This plate joins the wheels of a wall printer's base to its mast, cabinet and drive, 43 kg in all. In mm, x runs across from the track's middle and y along it from the mast: wheel blocks sit below at x ±126.5, y −265 and 245, with M6 on 40 x 38, and their wheels, at x ±300, carry up to 660 N each. Also below, stop blocks take M6 at x −33 and −17, y −152.5 and 192.5, and the drive M5 at x −9.5, y −58 and 38. Above, the mast takes M6 at (−118, ±35), (−110, 112), (−50, 112) and (−50, 55), and the cabinet M5 at (±43, −217), (−84, −243), (70, −243), (−84, −128), (72, −128), (72, 40) and (15, 72). M4 screws hold the cover at x ±148, y −200 and 20, the cabinet's slot cover at (2, ±40), the plate's earth lead at (−28, −168) and, from below, the belt guard at x −56, y −40 and 20. Cables need a 36 mm hole at (32, −75). A cover leaves 317 x 567 inside, centred on y −10; 300 a year.

The wheels stand far outside their blocks, so the plate works as two cross beams, one between each pair of blocks. I keep it whole there, 116 mm wide at each end. At 10 mm thick the worst wheel gives 660 N x 225 mm / 1933 mm³ = 77 MPa at the mast, well within 6061-T6. In normal use the middle sags about 1 mm, which the parts hung below must allow for.

Between the two beams, seven windows with 10 mm corners take out about 0.9 kg. The outline is 312 x 562 mm, which leaves 2.5 mm all round inside the cover.

Every neighbour screws into the plate itself. Ten millimetres holds a full M6 thread, so no nuts are needed underneath. The laser cuts outline and windows, and the holes are drilled and tapped in a jig. The plate is then anodised with the earth screw's M4 thread plugged: the coating insulates, and that thread must stay bare to earth the plate.

CAD program (build123d, mm):

```python
"""Deck plate."""

from collections import namedtuple
from build123d import *

UP = (0, 0, 1)
DOWN = (0, 0, -1)
RIGHT = (1, 0, 0)
BACK = (0, 1, 0)
FRONT = (0, -1, 0)
BOTH = (-1, 1)
CUT = Mode.SUBTRACT
Screws = namedtuple("Screws", "standard d length places")


def spots(points, way=UP, along=None):
    """A place at each point, with its z axis along way."""
    return [Plane(p, x_dir=along or (BACK if abs(Vector(way).X) > 0.9 else RIGHT), z_dir=way).location for p in points]


def square(side, other=None):
    return [(a * side / 2, b * (other or side) / 2) for a in BOTH for b in BOTH]


CAP = "ISO4762"
BUTTON = "ISO7380"
PULLEY_W = 19
TRAVEL_BELT_X = -25
DECK_W = 320
DECK_L = 570
DECK_Y = -10
COVER_T = 1.5
DECK_T = 10
DECK_UNDER = -COVER_T - DECK_T
BLOCK_W = 64
BLOCK_H = 67
WHEELBASE = 510
BLOCK_X = DECK_W / 2 - COVER_T - BLOCK_W / 2
BLOCK_SCREWS = Screws(CAP, 6, 75, spots([(x, y, -BLOCK_H) for x, y in square(40, 38)], DOWN))
DECK_COVER_SCREWS = Screws(BUTTON, 4, 8, spots([(s * 148, y, 0) for s in BOTH for y in (-200, 20)]))
BLOCKS = [Pos(s * BLOCK_X, DECK_Y + e * WHEELBASE / 2, DECK_UNDER) * Rot(0, 0, 90 - 90 * s) for s in BOTH for e in BOTH]
CABLE_WAY, CABLE_WAY_D = (32, -75), 36
POST, POST_DROP, POST_REACH, COUNTERBORE = 30, 56, (157.5, 217.5), (11, 9.5)  # the far stop block stands further out, as the rails end sooner there
POSTS = [Pos(TRAVEL_BELT_X, DECK_Y + s * (reach - POST / 2), DECK_UNDER) * Rot(0, 0, 90 + 90 * s) for s, reach in zip(BOTH, POST_REACH)]
POST_SCREWS = Screws(CAP, 6, 55, spots([(s * 8, 0, COUNTERBORE[1] - POST_DROP) for s in BOTH], DOWN))
GUARD_X = -47
GUARD_T = 1.5
GUARD_SCREWS = Screws(BUTTON, 4, 8, spots([(GUARD_X - 9, DECK_Y + s * 30, DECK_UNDER - GUARD_T) for s in BOTH], DOWN))
DRIVE_PLATE_T = 10
TRAVEL_DROP = 31
BRACKET_DROP = 32
SHIM_T = 1
TRAVEL_DRIVE = spots([(TRAVEL_BELT_X + PULLEY_W / 2 + SHIM_T + DRIVE_PLATE_T, DECK_Y, DECK_UNDER - TRAVEL_DROP)], RIGHT)[0]
TRAVEL_BRACKET_SCREWS = Screws(CAP, 5, 70, spots([(s * 48, -BRACKET_DROP, -DRIVE_PLATE_T / 2) for s in BOTH], FRONT))
SHOE_T = 10
SHOE_SCREWS = Screws(CAP, 6, 20, spots([(-118, -35, SHOE_T), (-118, 35, SHOE_T), (-110, 112, SHOE_T), (-50, 112, SHOE_T), (-50, 55, SHOE_T)]))
CAB_RECESS = -30
WALL = 1.2
FLANGE_T = 3
FLANGE_SCREWS = Screws(BUTTON, 5, 12, spots([(x, y, FLANGE_T) for x, y in ((-43, -217), (43, -217), (-84, -243), (70, -243), (-84, -128), (72, -128), (72, 40), (15, 72))]))
SLOT_COVER_SCREWS = Screws(BUTTON, 4, 10, spots([(CAB_RECESS + 32, s * 40, WALL) for s in BOTH]))
TOOTHED_T = 0.5
LUG_T = 0.8
DECK_EARTH_SCREWS = Screws(BUTTON, 4, 10, spots([(-28, -168, TOOTHED_T + LUG_T)]))


def rounds(d, z0, z1, places=(Pos(),), mode=Mode.ADD):
    """A boss, or with CUT a hole, from z0 to z1 along each place's axis."""
    with Locations(*[p * Pos(0, 0, (z0 + z1) / 2) for p in places]):
        Cylinder(d / 2, z1 - z0, mode=mode)


def pad(sketch, z0, z1, plane=Plane.XY, mode=Mode.ADD):
    extrude(plane.offset(z0) * sketch, amount=z1 - z0, dir=plane.z_dir, mode=mode)


def outline(points, radius=0):
    turn = sum(a[0] * b[1] - a[1] * b[0] for a, b in zip(points, points[1:] + points[:1]))
    with BuildSketch() as s:
        Polygon(*(points if turn > 0 else points[::-1]), align=None)
        if radius:
            fillet(s.vertices(), radius)
    return s.sketch


def oblong(u0, u1, v0, v1, radius=0):
    return outline([(u0, v0), (u1, v0), (u1, v1), (u0, v1)], radius)


def at(frames, screws):
    """The same screws, seen from outside each of those frames."""
    return screws._replace(places=[f * p for f in (frames if isinstance(frames, list) else [frames]) for p in screws.places])


def tapped_through(*sets, more=8):
    for s in sets:
        rounds(s.d, -s.length - more, 0, s.places, CUT)


def deck_screws():
    return SHOE_SCREWS, FLANGE_SCREWS, SLOT_COVER_SCREWS, DECK_EARTH_SCREWS, DECK_COVER_SCREWS


half_w, half_l = DECK_W / 2 - 4, DECK_L / 2 - 4
with BuildPart() as p:
    pad(oblong(-half_w, half_w, DECK_Y - half_l, DECK_Y + half_l, 4), DECK_UNDER, -COVER_T)
    for window in ((86, 138, -175, -25), (86, 138, 5, 155), (0, 65, 92, 150), (-140, -98, -175, -75), (0, 55, -175, -112),
                   (20, 62, -40, 24), (-72, -14, -118, -72)):  # the plate stays whole between each pair of roller blocks
        pad(oblong(*window, 10), DECK_UNDER, 0, mode=CUT)
    rounds(CABLE_WAY_D, DECK_UNDER, 0, [Pos(*CABLE_WAY)], CUT)
    tapped_through(*deck_screws(), at(BLOCKS, BLOCK_SCREWS), at(POSTS, POST_SCREWS), at(TRAVEL_DRIVE, TRAVEL_BRACKET_SCREWS), GUARD_SCREWS)

result = p.part
```
